The gas nozzle of a MIG torch must stay dead while everything inside it is live. One insulating piece is missing, at the joint between neck and nozzle.

Take the end face of the neck as z = 0, with z toward the wire tip. The neck is copper, 16 mm across, and its silicone sleeve (18 mm outside) stops at z = −21. In front of the neck sits the tip holder's live collar, 14 mm across, from z = 0 to 4. A screwed nozzle bush, 17 mm across, begins at z = 4 and bears on that collar. The nozzle, 20 mm outside and 17 mm inside, begins at z = 1.5.

The piece must cover the bare neck and keep the nozzle from neck and collar. The tip holder is tightened first, by two spanner flats on its collar, 12 mm across; the piece then slides on over it by hand, before bush and nozzle. Expect about 140 °C, spatter dust and the welding voltage. 300 a year, plus spares.

PTFE stands well over 140 °C, insulates, and sheds spatter dust. It machines easily, so the piece is turned and bored from rod.

The rear is a tube with a 16.1 mm bore that slides over the neck and meets the silicone sleeve at z = −21, so no copper is left bare. Its outside is 19.6 mm, just under the nozzle's 20 mm, which makes the wall 1.75 mm.

In front, the bore steps down to 14.1 mm at z = 0. That step rests against the end of the neck, and the nose passes round the live collar up to the bush at z = 4. The bush traps the piece, so it needs no fastening of its own.

The nose is 16.9 mm across and enters the nozzle's 17 mm bore. It puts 1.4 mm of PTFE between collar and nozzle. The outer shoulder lies at z = 1.4, 0.1 mm behind the nozzle, so the nozzle doesn't press on the soft plastic.

The model, in OpenSCAD:

```openscad
// Neck insulator.

$fn = 96;

NECK_D = 16;
INSULATOR_BACK = -21;  // the insulator covers the neck's hot end, and its nose stands between the live holder and the nozzle

body_d = 19.6;
shoulder = 1.4;
nose_d = 16.9;
nose_top = 4;
bore_d = NECK_D + 0.1;
nose_bore_d = 14.1;
lead = 0.3;  // lead-in on the corners

// half section (radius, level)
module section() {
    polygon([
        // outside, rising
        [body_d / 2 - lead, INSULATOR_BACK],
        [body_d / 2, INSULATOR_BACK + lead],
        [body_d / 2, shoulder - lead],
        [body_d / 2 - lead, shoulder],
        [nose_d / 2, shoulder],
        [nose_d / 2, nose_top - lead],
        [nose_d / 2 - lead, nose_top],
        // bores, falling
        [nose_bore_d / 2 + lead, nose_top],
        [nose_bore_d / 2, nose_top - lead],
        [nose_bore_d / 2, lead],
        [nose_bore_d / 2 + lead, 0],
        [bore_d / 2, 0],
        [bore_d / 2, INSULATOR_BACK + lead],
        [bore_d / 2 + lead, INSULATOR_BACK]
    ]);
}

rotate_extrude() section();
```
